A handle for the doors of a benchtop router cabinet, one on each of two doors, so 400 a year.

- The door is 18 mm thick and has two 4.5 mm holes, 112 mm apart, one above the other. Only the handle itself may show at the front.
- The table top reaches 57 mm out over the door's face. The handle must stay at least 5 mm behind its edge, where aprons and sleeves pass.
- A magnet holds the door, and the hand pulls with up to 40 N.
- At least 15 mm of room for fingers behind the grip.
- Touched daily with dusty or damp hands, in an unheated room.

At 400 a year a bent rod needs no tooling of its own beyond a bending former. I choose 8 mm brass, which bends cold and can be tapped, and plate it with nickel against tarnish from damp hands.

The grip's centreline stands 22 mm off the door. That gives 18 mm for fingers and a total reach of 26 mm, well inside the top's edge.

As a beam between its ends, the rod sees 40 x 112 / 4 = 1120 N·mm, or 22 MPa, so strength doesn't set the diameter. The thread does: M4 in 8 mm leaves 2 mm of wall.

The bends have a 10 mm radius on the centreline, more than the rod's diameter, and leave 12 mm of straight leg. The M4 holes are 9 mm deep and stay within it. M4 x 25 screws from inside the door reach 7 mm in, so nothing shows at the front.

The part in FreeCAD (millimetres):

```python
"""Pull. Its ends meet the door's face at Z = 0, the grip lies towards -Z, and Y runs up the door."""

import math

import FreeCAD as App
import Part
from FreeCAD import Vector

PULL_D = 8
PULL_SPAN = 112
PULL_REACH = 22
PULL_BEND = 10
PULL_THREAD, PULL_TAP = 4, 9

end = PULL_SPAN / 2
bend_y = end - PULL_BEND
bend_z = PULL_BEND - PULL_REACH
diag = PULL_BEND * math.sqrt(0.5)

p1 = Vector(0, -end, 0)
p2 = Vector(0, -end, bend_z)
p3 = Vector(0, -bend_y, -PULL_REACH)
p4 = Vector(0, bend_y, -PULL_REACH)
p5 = Vector(0, end, bend_z)
p6 = Vector(0, end, 0)

path = Part.Wire([
    Part.LineSegment(p1, p2).toShape(),
    Part.Arc(p2, Vector(0, -bend_y - diag, bend_z - diag), p3).toShape(),
    Part.LineSegment(p3, p4).toShape(),
    Part.Arc(p4, Vector(0, bend_y + diag, bend_z - diag), p5).toShape(),
    Part.LineSegment(p5, p6).toShape(),
])

profile = Part.Wire([Part.makeCircle(PULL_D / 2, p1, Vector(0, 0, 1))])
pull = path.makePipeShell([profile], True, False)

holes = [
    Part.makeCylinder(PULL_THREAD / 2, PULL_TAP, p, Vector(0, 0, -1))
    for p in (p1, p6)
]

result = pull.cut(holes)
Part.show(result)
```
